We need a lid for the rear of a servomotor, over the encoder. Dust and hosed water must stay out (IP65), and the fan's air blows on its outside.

Take the joint face as datum. The rear shield has a 130 mm bore there, free for 7.5 mm, and a 126 x 2 O-ring seals the two. The shield's outline at the joint is a cross about 136 mm over the flats with arms 102 mm wide; the lid should follow it. Seen from behind, four M4 threads lie on a 146 mm circle at 34° counterclockwise from the horizontal and every 90°. Four sunk M6 heads between them should be covered.

The encoder, 50 mm across, ends 7.6 mm inside the joint and must not be touched. Behind the joint stay within 8 mm, screw heads included. It carries no load beyond handling. Quantity: 2,000 a year.

A wide, thin lid suits pressure die casting in A380. The skin is 3 mm, and six ribs, 2.5 mm thick, stiffen it from inside. They end 2 mm inside the joint, 5.6 mm short of the encoder.

The plate is 4 mm thick at its rim and follows the shield's cross, so it also covers the M6 heads. Countersunk M4 screws keep its back flat.

A spigot 129.92 mm across and 7 mm long centres the lid and carries the O-ring. Only this spigot and the joint face are turned, with 0.6 mm of casting stock on the flat faces and 0.7 to 0.9 mm on the spigot's drafted side. The groove is 126.8 mm across and 3 mm wide, which squeezes the 2 mm cord by 20%. A ring round the spigot seals inside the screw circle, so the screws need no seals of their own. The spigot is hollow, 120 mm inside with 4° of draft.

The part in build123d (millimetres):

```python
"""Encoder cover."""

import functools
import math
from build123d import *

SHIELD_Z = 245  # joint of housing and rear shield
COVER_Z = 292
MOTOR_L = 296
COVER_STOCK = 0.6
DRAFT, CORE_DRAFT = 1, 2
CAST_R = 1.5
FLANGE = 142
RIB_T = 4
SPIGOT_BORE, SPIGOT_PLAY, SPIGOT_H, SPIGOT_INSIDE = 130, 0.08, 7, 120
SPIGOT_D = SPIGOT_BORE - SPIGOT_PLAY
RING_D, RING_GROOVE_W, RING_GROOVE_AT = 126.8, 3, 1.8  # the groove squeezes the cord by 20%
LEAD_IN = 0.6
HOUSING_W = 138
REAR_ARM, REAR_R, REAR_BLEND = 104, 4, 6
REAR_L = COVER_Z - SHIELD_Z
REAR_TIE_CIRCLE, COVER_ANGLE = 146, 34
COVER_T, COVER_SKIN, COVER_RIBS = MOTOR_L - COVER_Z, 3, 6
COVER_SCREW_HOLE, COVER_SINK = 4.5, 9
UP = (Align.CENTER, Align.CENTER, Align.MIN)


def polar(radius, angle):
    return radius * math.cos(math.radians(angle)), radius * math.sin(math.radians(angle))


def lean(height, angle=CORE_DRAFT):
    return height * math.tan(math.radians(angle))


def four(circle, angle):
    return [polar(circle / 2, angle + 90 * k) for k in range(4)]


COVER_SCREWS = four(REAR_TIE_CIRCLE, COVER_ANGLE)


def outline(points, plane=Plane.XZ):
    """A polygon; a third number rounds that corner. On Plane.XZ it is half a section, as (radius, z)."""
    with BuildSketch(plane) as figure:
        Polygon(*[p[:2] for p in points], align=None)
        for p in points:
            if len(p) > 2:
                fillet(figure.vertices().sort_by_distance((p[0], p[1], 0))[0], p[2])
    return figure.sketch


def spigot_cut(face, way):
    """What the lathe takes off a joint face and its spigot, which points along way."""
    r, far = SPIGOT_D / 2, FLANGE
    steps = [(far, 0), (r, 0), (r, RING_GROOVE_AT), (RING_D / 2, RING_GROOVE_AT), (RING_D / 2, RING_GROOVE_AT + RING_GROOVE_W), (r, RING_GROOVE_AT + RING_GROOVE_W),
             (r, SPIGOT_H - LEAD_IN), (r - LEAD_IN, SPIGOT_H), (SPIGOT_INSIDE / 2 - 1, SPIGOT_H), (SPIGOT_INSIDE / 2 - 1, SPIGOT_H + 2), (far, SPIGOT_H + 2)]
    return outline([(x, face + way * z) for x, z in steps])


def rear_outline(z, inset=0):
    with BuildSketch(Plane.XY.offset(z)) as cross:
        RectangleRounded(HOUSING_W - 2 * inset, REAR_ARM - 2 * inset, REAR_R - inset)
        RectangleRounded(REAR_ARM - 2 * inset, HOUSING_W - 2 * inset, REAR_R - inset)
        fillet(cross.vertices().sort_by_distance((0, 0, 0))[:4], REAR_BLEND + inset)
    return cross.sketch


def ribs(angles, inner, outer, root, height, width=RIB_T):
    """Drafted radial ribs; a negative height points to the front."""
    with BuildPart() as star:
        with BuildSketch(Plane.XY.offset(root)):
            with Locations(*[Location(polar((inner + outer) / 2, a), a) for a in angles]):
                Rectangle(outer - inner, width)
        extrude(amount=abs(height), dir=(0, 0, math.copysign(1, height)), taper=CORE_DRAFT)
    return star.part


def post(spot, d, start, end, draft=CORE_DRAFT):
    """A drafted boss or core pin: d across at start, thinner at end."""
    with BuildPart() as cone:
        with Locations(Plane((*spot, start), z_dir=(0, 0, end - start))):
            Cone(d / 2, d / 2 - lean(abs(end - start), draft), abs(end - start), align=UP)
    return cone.part


@functools.cache
def cover_casting():
    floor = COVER_T - COVER_SKIN
    with BuildPart() as casting:
        extrude(rear_outline(-COVER_STOCK, lean(REAR_L, DRAFT)), COVER_T + COVER_STOCK, taper=2 * DRAFT)
        add(post((0, 0), SPIGOT_BORE + 3 * COVER_STOCK, -COVER_STOCK, -SPIGOT_H - COVER_STOCK))
        revolve(outline([(0, -SPIGOT_H - COVER_STOCK), (SPIGOT_INSIDE / 2, -SPIGOT_H - COVER_STOCK), (SPIGOT_INSIDE / 2 - lean(SPIGOT_H + floor, 4), floor, CAST_R), (0, floor)]), Axis.Z, mode=Mode.SUBTRACT)
        add(ribs([360 / COVER_RIBS * k for k in range(COVER_RIBS)], 10, SPIGOT_INSIDE / 2 + 2, floor + 0.5, -3.5, 2.5))
    return casting.part


with BuildPart() as cover:
    add(cover_casting())
    revolve(spigot_cut(0, -1), Axis.Z, mode=Mode.SUBTRACT)
    with Locations(*[(*spot, COVER_T) for spot in COVER_SCREWS]):
        CounterSinkHole(COVER_SCREW_HOLE / 2, COVER_SINK / 2, COVER_T, 90)

result = cover.part
```
